Each prong of a swivelling sewer camera has a round opening through which its inner parts are fitted, and this part closes it. The opening is threaded M20 x 1 for 5.5 mm below a flat seat, which lies in a 23.2 mm recess. In one prong a bevel gear 15.4 mm across turns on the same axis, and its end comes up to 4.0 mm below the seat. The camera holds gas at up to 5 bar and works under water. The part has to come out again for service, and the space outside is too shallow for a hexagon head. Yearly need: 240.

Gas at 5 bar on a 20 mm circle pushes with 157 N, which a few turns of M20 x 1 carry easily. The gear is the tighter limit. The threaded rim reaches 5 mm down, past the gear's end, so the underside is hollowed to 16.4 mm across and 3.7 mm below the seat. That leaves at least 0.5 mm round the gear and 0.3 mm over it.

A 23 mm head, 1.4 mm thick, bears on the seat and fixes the depth, so the plug can't be screwed down onto the gear. An undercut below the head lets it seat fully. Thread sealant makes the joint tight.

Two blind holes of 2.5 mm, 12 mm apart, take a pin spanner and need no height. They are 2 mm deep and don't break through. The plug is turned from aluminium and anodised black.

The part in CadQuery (millimetres):

```python
"""Prong plug. M20 x 1, fitted with thread sealant; its head bears on z = 0."""

import cadquery as cq

PLUG_THREAD = 20
PLUG_L = 5

r = PLUG_THREAD / 2
result = (
    cq.Workplane("XZ")
    .polyline([
        (0, 1.3 - PLUG_L),
        (8.2, 1.3 - PLUG_L),
        (8.2, -PLUG_L),
        (r - 0.6, -PLUG_L),
        (r, 0.6 - PLUG_L),
        (r, -1.5),
        (r - 0.7, -1.5),
        (r - 0.7, 0),
        (11.5, 0),
        (11.5, 1.4 - 0.6),
        (11.5 - 0.6, 1.4),
        (0, 1.4),
    ])
    .close()
    .revolve(360, (0, 0, 0), (0, 1, 0))
    .faces(">Z")
    .workplane(origin=(0, 0, 1.4))
    .pushPoints([(0, -6), (0, 6)])  # pin spanner
    .hole(2.5, 2)
)
```
